The rover's steering and suspension rods bolt to eyes in printed nylon parts. Nylon creeps under a tight bolt, and the joint then works loose. I want a lining for these eyes that takes the bolt's clamping and does not creep. Each eye has a 5.0 mm bore, and the bolt's two clamped faces stand 7 mm apart. A recess 7.3 mm across and 1 mm deep surrounds the bore on both faces; on some eyes one face is 1 mm lower instead, on others both are 0.5 mm lower. The bolt is M3, tightened to about 1 kN. A rod pulls across the eye with up to 200 N, in both directions. The neighbouring steel ball has a 5 mm face. The lining must stay in the eye when the bolt is out. There are 14 eyes on a rover, and we build three rovers a year: 42 eyes.

The bolt must clamp metal only, and the lining must not slip out on either side. One bush with two flanges could not be put in, so I use two equal bushes that meet in the middle. That makes 84 a year.

Each is 3.5 mm long, so a pair gives the 7 mm. The flange, 7 mm across and 1 mm thick, drops into the recess and gives the 5 mm ball a full metal seat. On an eye with a lower face it simply stands out.

The barrel is 5.06 mm in diameter, a press fit of 0.06 mm in the nylon. The bore of 3.1 mm fits the M3 bolt closely.

Where the two bushes meet, about 9.5 mm² carries the 1 kN, or 105 MPa. Free-cutting brass stands that, does not rust and turns quickly from bar. Small chamfers start the bush in its hole.

The model, in CadQuery:

```python
"""Lug bush."""

import cadquery as cq

LUG_T, BUSH_D, BUSH_FLANGE, BUSH_LIP = 7, 5, 7, 1  # two flanged bushes meet in each nylon eye, so that its bolt clamps metal only
POST_BORE = 3.1


def make_lug_bush():
    return (
        cq.Workplane("XY")
        .circle(BUSH_FLANGE / 2)
        .extrude(BUSH_LIP)
        .faces(">Z")
        .workplane()
        .circle((BUSH_D + 0.06) / 2)
        .extrude(LUG_T / 2 - BUSH_LIP)
        .faces("<Z or >Z")
        .edges()
        .chamfer(0.2)
        .faces(">Z")
        .workplane()
        .hole(POST_BORE)
    )


result = make_lug_bush()
```
